- Spreads a steering pivot's load into the underside of a cart's front beam. 160 a year.
- Datum: the pivot's axis; distances forward and to each side.
- Beam above: a tube of 5 mm wall, 80 mm wide, from 20 mm behind the axis to 60 mm ahead of it, with corners of 10 mm radius.
- Pivot pin: 36 mm across, below. It is pulled with 5,000 N in any level direction, 48 mm under this part.
- Two stop pegs hang below as well, each 40 x 25 mm and turned by 31 degrees. They cover 81 to 129 mm to each side and 27 to 70 mm forward.
- Indoors, in daily use on a level floor.

The pin's pull makes 5,000 N x 48 mm = 240 N m at its root. Welded straight to the tube, it would work on a 5 mm wall close to its rounded corner. A 12 mm plate of S235 takes the moment first and spreads it over the beam's width.

The outline is as small as the welds allow. It runs from 30 mm behind the axis to 80 mm ahead, so it stands out 10 mm behind the beam and 20 mm in front, where the fillets lie. To each side it reaches 143 mm, which leaves 14 mm outside the pegs; ahead of them are 10 mm.

Behind the pegs nothing needs support, so the rear edge narrows to 40 mm on each side of the pin. The plate is flat, with rounded corners and no holes, and the laser finishes it in one cut.

CAD program (build123d, mm):

```python
"""Pivot plate."""

import math
from build123d import *

HEAVY = 12
PEG_REACH = 115
X, Y, Z = Vector(1, 0, 0), Vector(0, 1, 0), Vector(0, 0, 1)


def outline(corners):
    """A face through corners (u, v) or (u, v, radius)."""
    spans = []
    for before, corner, after in zip([corners[-1], *corners], corners, [*corners[1:], corners[0]]):
        p = Vector(*corner[:2])
        if len(corner) < 3 or not corner[2]:
            spans.append((p, None, p))
            continue
        a, b = (Vector(*before[:2]) - p).normalized(), (Vector(*after[:2]) - p).normalized()
        half, r = math.acos(a.dot(b)) / 2, corner[2]
        spans.append((p + a * (r / math.tan(half)), p + (a + b).normalized() * (r / math.sin(half) - r), p + b * (r / math.tan(half))))
    edges = []
    for (start, mid, end), (onward, _, _) in zip(spans, [*spans[1:], spans[0]]):
        edges += [Edge.make_three_point_arc(start, mid, end)] if mid else []
        edges += [Edge.make_line(end, onward)] if (onward - end).length > 1e-6 else []
    return Face(Wire(edges))


def both_sides(corners):
    """Corners on one side, followed by their mirror images."""
    return [*corners, *[(-c[0], *c[1:]) for c in reversed(corners)]]


def prism(face, axis, start, end, mode=Mode.ADD):
    """Extrudes a face along x (it is drawn in y, z), y (in x, z) or z (in x, y)."""
    plane, way = {"x": (Plane.YZ, X), "y": (Plane.XZ, Y), "z": (Plane.XY, Z)}[axis]
    extrude(Location(way * start) * (plane * face), amount=end - start, dir=way, mode=mode)


with BuildPart() as plate:
    prism(outline(both_sides([(40, -30, 10), (PEG_REACH + 28, 0, 10), (PEG_REACH + 28, 80, 10)])), "z", -HEAVY, 0)

result = plate.part
```
